- Two of these hold the flight camera of a racing quadcopter between them, one on each side: 2,400 a year. They should need no screws of their own, and both should be the same piece.
- Datum: upper face of the bottom plate, with Y toward the tail.
- Top plate: 30 mm above, set by standoffs at Y −62.8. Toward the tail it may sit up to 0.3 mm lower.
- Slots through the bottom plate, which is 2.5 mm thick: 4.98 mm long, 2.7 wide, at Y −62.7 and −51.5.
- Blind pocket in the top plate: 5.04 long, 2.7 wide, 1.6 deep, at Y −53.
- The camera turns about an M2 screw at Y −72, height 17.5. A second M2 screw sits 5 mm behind it when level, and swings down by 45°.
- A rubber ring, 12 mm across, is stuck round both screws.
- An arm begins at Y −44.3.
- The shop routs sheet, but no carbon or glass laminate.

A flat plate works on either side, so one outline serves both. It is routed from 2.5 mm phenolic laminate, whose uncut faces fit the 2.7 mm slots.

Two lower tabs, 5.00 mm long, push into the 4.98 mm slots and hold the plate upright. The upper tab is 1.4 mm high and stays off the pocket's bottom. Round reliefs beside the tabs let the shoulders seat.

Near the nose standoffs the plate is 30.04 mm high, so the top plate pinches it there. Behind the upper tab it drops to 29.5 mm, because the top plate may sit 0.3 mm lower and would otherwise be bent over it.

The camera's pivot has a 2.2 mm hole. A slot of the same width follows a 5 mm radius through 45° for the second screw. The front edge bulges round these holes and gives the rubber ring its seat. A window behind them saves weight, and the rear edge stops at Y −45.5, 1.2 mm from the arm.

The model, in build123d:

```python
"""Camera plate, lying flat: x is the frame's Y, y the height above the bottom plate, z the thickness."""

from math import radians, sin, tan
from build123d import *

PLATE_T = 2.5
LONG_POST = 30
M2_CLEAR = 2.2
CHEEK_PINCH = 0.04  # over the standoffs' length, so that the top plate clamps the camera plates
CHEEK_H = LONG_POST + CHEEK_PINCH
CHEEK_WINDOW = [(-62.5, 7.5), (-54, 6.5), (-50, 10), (-50, 21.5), (-54, 25), (-59.5, 25), (-62.5, 21.5)]
CAMERA_PIVOT = (-72, 17.5)  # the camera's M2 screws bear on the plate, one here and one in the slot
TILT_SLOT_R, CAMERA_TILT = 5, 45
FOOT_TABS, HEAD_TAB = (-62.7, -51.5), -53
TAB_L, FOOT_TAB_H, HEAD_TAB_H = 5, 2.3, 1.4
RELIEF_D, TAB_LEAD_R, CHEEK_WINDOW_R = 2.2, 0.5, 2
CHEEK_STEP = HEAD_TAB + (TAB_L + RELIEF_D) / 2  # in the relief behind the head tab
CHEEK_REAR_H = LONG_POST - 0.5  # clear of the top plate, whose height there goes with the arms' thickness
CHEEK_EDGE = [
    (-70, 0, 0), (-45.5, 0, 0), (-45.5, CHEEK_REAR_H, 0), (CHEEK_STEP, CHEEK_REAR_H, 0), (CHEEK_STEP, CHEEK_H, 0),
    (-62.5, CHEEK_H, 0), (-70.5, 26, 3), (-77.3, 19.8, 3), (-77.3, 15, 2), (-68.3, 7.5, 3), (-70, 3.5, 2)]  # side view


def outline(corners, radius=0):
    """A polygon with rounded corners; a corner is (x, y) or (x, y, its own radius)."""
    corners = [c for c in corners if c[0] or len(c) == 2 or c[2]]
    if sum(a[0] * b[1] - a[1] * b[0] for a, b in zip(corners, corners[1:] + corners[:1])) < 0:
        corners = corners[::-1]
    points, radii, ends = [Vector(c[:2]) for c in corners], [c[2] if len(c) > 2 else radius for c in corners], []
    for k, (at, r) in enumerate(zip(points, radii)):
        back, on = (points[k - 1] - at).normalized(), (points[(k + 1) % len(points)] - at).normalized()
        half = radians(back.get_angle(on)) / 2
        ends.append((at + back * r / tan(half), at + (back + on).normalized() * (r / sin(half) - r), at + on * r / tan(half)))
    edges = []
    for k, r in enumerate(radii):
        edges.append(Edge.make_line(ends[k - 1][2], ends[k][0]))
        if r:
            edges.append(Edge.make_three_point_arc(*ends[k]))
    return Face(Wire(edges))


tabs = [(x, 0, FOOT_TAB_H) for x in FOOT_TABS] + [(HEAD_TAB, CHEEK_H, HEAD_TAB_H)]
with BuildPart() as piece:
    with BuildSketch():
        add(outline(CHEEK_EDGE))
        for x, y, height in tabs:
            with Locations((x, y)):
                RectangleRounded(TAB_L, 2 * height, TAB_LEAD_R)
                with GridLocations(TAB_L + RELIEF_D, 0, 2, 1):  # so that the shoulders seat
                    Circle(RELIEF_D / 2, mode=Mode.SUBTRACT)
    extrude(amount=PLATE_T)
    extrude(outline(CHEEK_WINDOW, CHEEK_WINDOW_R), PLATE_T, mode=Mode.SUBTRACT)
    with Locations(CAMERA_PIVOT):
        Hole(M2_CLEAR / 2)
    with BuildSketch():
        with BuildLine():
            swing = CenterArc(CAMERA_PIVOT, TILT_SLOT_R, -CAMERA_TILT, CAMERA_TILT)
        SlotArc(swing, M2_CLEAR)
    extrude(amount=PLATE_T, mode=Mode.SUBTRACT)

result = piece.part
```
